A drone's satellite receiver and compass stand on a 7 mm tube beside the frame, and its radio antenna, with an M6 stud 12 mm long, hangs below. One part must hold both on the frame's lower plate, which is 2 mm thick. Put the origin on the plate's underside at the first of two M4 threads, which open downward through the plate at x = 0 and 22 mm.

The plate's edge runs along y = -9. A nut, 8.7 mm across, stands out below the plate at (38, 6). The tube must come out without tools for repair, and go back at the same heading, since the compass depends on it. The receiver weighs 46 g and sits 150 mm up. Rotor vibration and spray are constant.

The tube has to rise past the plate's edge while the screws sit under the plate, so the part is an L. A 10 mm thick foot lies below the plate, and a 16 mm thick upright stands 1 mm outside its edge. At one piece per machine it is milled from a block of 6061-T6, without tooling.

- The tube's seat is 7.1 mm wide and 24 mm deep, more than three diameters, so the mast doesn't rock. Over a closed floor, spray that runs down the tube would stay in the seat, and corrosion could seize the tube there. So a 3 mm drain hole goes up through the 4 mm floor, 3 mm off the seat's axis toward the outer face, and 1 mm further into the seat's side. There it opens under the gap round the tube; on the axis, the tube's end would stand between the two. The gap is only 0.05 mm wide, and a film of spray would cling in it despite the drain, so the tube's foot is coated with waterproof grease each time it goes in.
- An M4 thread for a thumb screw enters from the outer face, 8 mm above the plate's underside. The screw's point finds a hole in the tube and so fixes the heading.
- A 6 mm threaded hole, 10 mm beside the mast, takes the antenna from below.
- One corner of the foot is cut off at 45°, which leaves about 3 mm to the nut.

The model, in CadQuery:

```python
"""Mast foot, in the drone's coordinates, z up: the brief's origin, on the plate's underside at the first thread, lies at (111, -193, 698)."""

import cadquery as cq

CLEAR = {3: 3.4, 4: 4.5, 5: 5.5, 6: 6.6}
ARM_Z = 730
PLATE_T = 2
PLATE_GAP = 60
FLOOR_Z = ARM_Z - PLATE_GAP / 2
BELLY_Z = FLOOR_Z - PLATE_T
GUIDE_PORTS = [(111, 193), (133, 193)]
MAST = (134, -209)
MAST_D = 7
MAST_Z = 692
ANTENNA = (144, -209)
MAST_FOOT_X, MAST_FOOT_Y, MAST_FOOT_T, MAST_FOOT_TOP, MAST_SCREW_Z = (103, 151), (-219, -203, -186), 10, 716, 706
MAST_FOOT_R = 4
MAST_SEAT_D = MAST_D + 0.1

MAST_FOOT_PORTS = [(x, -y) for x, y in GUIDE_PORTS]


def mast_foot_plan():
    """One corner is cut off, clear of the nut below the plate."""
    (x0, x1), (outer, step, inner) = MAST_FOOT_X, MAST_FOOT_Y
    points = [(x0, outer), (x1, outer), (x1, step + 3), (x1 + step + 3 - inner, inner), (x0, inner)]
    return cq.Sketch().polygon(points + points[:1]).vertices().fillet(MAST_FOOT_R)


def make_mast_foot():
    low = BELLY_Z - MAST_FOOT_T
    (x0, x1), (_, step, inner) = MAST_FOOT_X, MAST_FOOT_Y
    base = cq.Workplane("XY", origin=(0, 0, low))

    foot = base.placeSketch(mast_foot_plan()).extrude(MAST_FOOT_TOP - low)
    foot = foot.cut(
        cq.Workplane("XY", origin=(x0, step, BELLY_Z))
        .box(x1 - x0, inner - step, MAST_FOOT_TOP - BELLY_Z, centered=False)
    )
    ports = (
        cq.Workplane("XY", origin=(0, 0, low))
        .pushPoints(MAST_FOOT_PORTS)
        .circle(CLEAR[4] / 2)
        .extrude(MAST_FOOT_T)
    )
    seat = cq.Workplane("XY", origin=(*MAST, MAST_Z)).circle(MAST_SEAT_D / 2).extrude(30)
    # drains the seat, from under the gap round the tube
    drain = cq.Workplane("XY", origin=(MAST[0], MAST[1] - 3, low)).circle(3 / 2).extrude(MAST_Z - low + 1)
    screw = cq.Workplane("XZ", origin=(*MAST, MAST_SCREW_Z)).circle(4 / 2).extrude(30)
    antenna = cq.Workplane("XY", origin=(*ANTENNA, low)).circle(6 / 2).extrude(30)
    return foot.cut(ports).cut(seat).cut(drain).cut(screw).cut(antenna)


result = make_mast_foot()
```
